This block stands on the right face of a lathe steady rest's frame, beside the hinge of its top arm. It holds a stop bolt for the closed arm and seats a prop that carries the raised arm.

From the hinge axis, X runs down at 45° towards the spindle and Y square to it, up towards the arm. Z runs out from the frame's face, which is S355 plate.

- Stop bolt: M12 × 65, parallel to Y at X 81, Z 31, head below. Its tip meets the arm's pad at Y 0. Leave 3 mm under the head for setting.
- An M10 × 10 set screw locks the bolt from the hinge side.
- Prop: a hexagon foot, 13 mm across flats, lands centred on X 71, Y −15.6, Z 40. It pushes 5.7 kN towards +X and −Y, 30° from X, and must not slip towards the hinge.
- Stay below Y −5. Work passes by crane: keep X + Y under 96.
- Coolant and chips; 25 a year.

One block has to hold a bolt's setting and take 5.7 kN from the prop. I saw it from S355, which welds readily to the frame.

- **Bolt:** the front face is at X 65, so the bolt's flank lies 10 mm in and the set screw ends flush. The lower 35 mm are tapped, almost three diameters. The upper 18 mm are drilled 13.5 mm, which spares the tap a 53 mm hole.
- **Height:** the top is at Y −8, clear of the pad. The block's underside stops 4 mm short of the bolt's head; behind the bolt, the last 7 mm of the block reach 4 mm lower.
- **Prop seat:** a land milled across the top front corner lies square to the prop, so the push has no sideways part. The foot bears with about 5,700/146 = 39 MPa. A 2 mm lip at the land's low end stops it slipping towards the hinge.
- **Width:** the foot's corners reach at most Z 47.5, so the block stands out 50 mm.

The part in CadQuery (millimetres):

```python
"""Right stop block. The block on the frame's right (side 1) or left (-1) face.

The origin is the block's own: front face on X = 0, top on Y = 0, middle of the width on Z = 0.
For the right block these are X 65, Y -8 and Z 25 in the brief; the axes point the same way.
"""

import math

import cadquery as cq

STOP_T = 28
STOP_L = 53
STOP_W = 50
STOP_BOLT_IN, STOP_BOLT_OUT, STOP_BOLT, STOP_THREAD = 16, 31, (12, 65), 35  # length of thread
STOP_SET, STOP_SET_AT = (10, 10), {1: 23, -1: 13}
STEP_T, STEP_L = 7, 4  # at the back of the right block
LAND_L, LAND_ANGLE, LAND_LIP = 14, 30, 2  # lipped seat of the prop screw on the right block
CLEAR = {8: 9, 10: 11, 12: 13.5, 20: 22}


def polar(length, angle):
    a = math.radians(angle)
    return cq.Vector(length * math.cos(a), length * math.sin(a), 0)


LAND = cq.Vector(0, -LAND_L, 0) + polar(LAND_LIP, -LAND_ANGLE)  # where the prop's seat meets its lip


def stepped(d, plain, deep, origin):
    """A through thread behind a clearance hole that ends in the drill's cone."""
    r, clear = d / 2, CLEAR[d] / 2
    cone = 0.3 * CLEAR[d] * (clear - r) / clear  # down to where the cone meets the thread
    return (
        cq.Workplane("XY", origin=origin)
        .polyline([(0, 0), (clear, 0), (clear, -plain), (r, -plain - cone), (r, -deep), (0, -deep)])
        .close()
        .revolve(360, (0, 0, 0), (0, 1, 0))
    )


side = 1

bolt_z = side * (STOP_BOLT_OUT - STOP_W / 2)
block = cq.Workplane("XY", origin=(0, -STOP_L, 0)).box(STOP_T, STOP_L, STOP_W, centered=(False, False, True))
if side > 0:
    step = cq.Workplane("XY", origin=(STOP_T, -STOP_L - STEP_L, 0)).box(
        STEP_T, STOP_L + STEP_L, STOP_W, centered=(False, False, True)
    )
    seat = (
        cq.Workplane("XY")
        .polyline([(0, 0), (0, -LAND_L), LAND, LAND + polar(STOP_T, 90 - LAND_ANGLE)])
        .close()
        .extrude(STOP_W / 2, both=True)
    )
    block = block.union(step).cut(seat)

# the set screw meets the bolt within its thread
block = block.cut(stepped(STOP_BOLT[0], STOP_L - STOP_THREAD, STOP_L, (STOP_BOLT_IN, 0, bolt_z)))
set_screw = (
    cq.Workplane("YZ", origin=(0, STOP_SET_AT[side] - STOP_L, bolt_z))
    .circle(STOP_SET[0] / 2)
    .extrude(STOP_BOLT_IN)
)

result = block.cut(set_screw)
```
